- Houses a motor controller on top of a drone's carbon arm and gets rid of its heat. The propeller's inflow passes over it.
- Datum: the arm tube's axis, z up, x = 0 at the board's middle.
- Tube: 25 across, with a 60 × 12 slot in its top for the leads.
- Board: 56 × 26 × 1.6, with two M2.5 screws at x = ±24.5. Its bare side faces up, on a soft thermal pad fitted at 0.75; its parts and leads face the tube. It draws up to 25 A at 48 V.
- Below: a cradle with its top face at z = −5, 76 long and 38 wide, on a gasket fitted at 0.7. Four M2.5 screws come up through it at (±22, ±16.2). Together the two pieces grip the tube.
- Sprayed with water and detergent, so no openings to the inside.
- 200 a year.

Heat and water pull against each other here: a vented box would cool the board and drown it. So the cover is closed and is itself the heat sink, milled from 6061 and anodised.

The board hangs from the roof, with the 0.75 mm pad and two spacer washers between them. The roof is 4 mm thick and spreads the heat to the sides. Seven notches along each upper edge, 5 mm wide on a 7 mm pitch, add surface in the airflow; 1.2 mm of roof is left under them.

The pocket is 68 × 27 mm with 4.2 mm corners, so an 8 mm cutter can clear it from below in the same setup as the outline. That leaves side walls of 5.5 mm, just enough for the cradle's M2.5 threads. The board's two threads go through the roof, and their screws, set in thread locker, close them. A saddle in each end fits the 25 mm tube, so tightening the cradle clamps the housing to the arm. The gasket doesn't reach over the top of the tube, and bare metal on carbon would let water in there, so both saddles are bedded in silicone at assembly.

The model, in CadQuery:

```python
"""Controller cover. A closed aluminium cap in the rotor's inflow: the board lies against its roof, and its whole outside is the heat sink.

Here x = 0 is on the rotor's axis, so the board's middle, the brief's x = 0, lies at x = -92 (ESC_MID)."""

import cadquery as cq

ESC_HOLES = [(-24.5, 0), (24.5, 0)]
TUBE_D = 25
SOCKET_D = 29
ESC_U = (-130, -54)
ESC_HALF = 19
ESC_TOP = 24
ESC_SPLIT = -5
ESC_EDGE = 6
ESC_MID = sum(ESC_U) / 2
ESC_ROOM = (68, 27, 4.2)
ESC_ROOF = 20
ESC_NOTCHES, ESC_NOTCH_PITCH, ESC_NOTCH = 7, 7, (5, 11.5, 21.2)  # wide, centre of the round end, floor
ESC_SCREWS = [(ESC_MID + u * 22, y * 16.2) for u in (-1, 1) for y in (1, -1)]
PITCH = {2.5: 0.45, 3: 0.5, 4: 0.7, 5: 0.8, 6: 1}


def tapped(size, depth):
    """Hole as the drill and tap leave it, upwards from the origin."""
    wide, r = size / 2, (size - PITCH[size]) / 2
    deep = depth + 3 * PITCH[size]
    profile = [(0, -1.5), (wide, -1.5), (wide, depth), (r, depth), (r, deep), (0, deep + 0.6 * r)]
    return cq.Workplane("XZ").polyline(profile).close().revolve(360, (0, 0), (0, 1))


CLAMP_GAP = 0.7
COVER_FOOT, ESC_END_HALF = ESC_SPLIT + CLAMP_GAP, SOCKET_D / 2 + 1
ESC_STATIONS = [(ESC_U[0], ESC_END_HALF), (ESC_U[0] + ESC_EDGE, ESC_HALF), (ESC_U[1] - ESC_EDGE, ESC_HALF), (ESC_U[1], ESC_END_HALF)]
ESC_PLAN = [*[(u, -half) for u, half in ESC_STATIONS], *ESC_STATIONS[::-1]]

wide, inner, floor = ESC_NOTCH
length, width, corner = ESC_ROOM

cover = (
    cq.Workplane("XY", origin=(0, 0, COVER_FOOT))
    .polyline(ESC_PLAN).close()
    .extrude(ESC_TOP - ESC_EDGE - COVER_FOOT)
)
crown = (
    cq.Workplane("XY", origin=(0, 0, ESC_TOP - ESC_EDGE))
    .polyline(ESC_PLAN).close()
    .extrude(ESC_EDGE, taper=45)
)
room = (
    cq.Workplane("XY", origin=(ESC_MID, 0, COVER_FOOT))
    .box(length, width, ESC_ROOF - COVER_FOOT, centered=(True, True, False))
    .edges("|Z").fillet(corner)
)
tube = (
    cq.Workplane("YZ", origin=(ESC_U[0], 0, 0))
    .center(0, -TUBE_D / 2)
    .slot2D(2 * TUBE_D, TUBE_D, 90)
    .extrude(ESC_U[1] - ESC_U[0])
)
notches = (
    cq.Workplane("XY", origin=(ESC_MID, 0, floor))
    .rarray(ESC_NOTCH_PITCH, 2 * (inner + 5), ESC_NOTCHES, 2)
    .slot2D(10 + wide, wide, 90)
    .extrude(ESC_TOP - floor)
)
board_holes = (
    cq.Workplane("XY", origin=(ESC_MID, 0, ESC_ROOF))
    .pushPoints(ESC_HOLES)
    .circle(2.5 / 2)
    .extrude(ESC_TOP - ESC_ROOF)
)

cover = cover.union(crown).cut(room).cut(tube).cut(notches).cut(board_holes)

screw_hole = tapped(2.5, 7)
for u, y in ESC_SCREWS:
    cover = cover.cut(screw_hole.translate((u, y, COVER_FOOT)))

result = cover
```
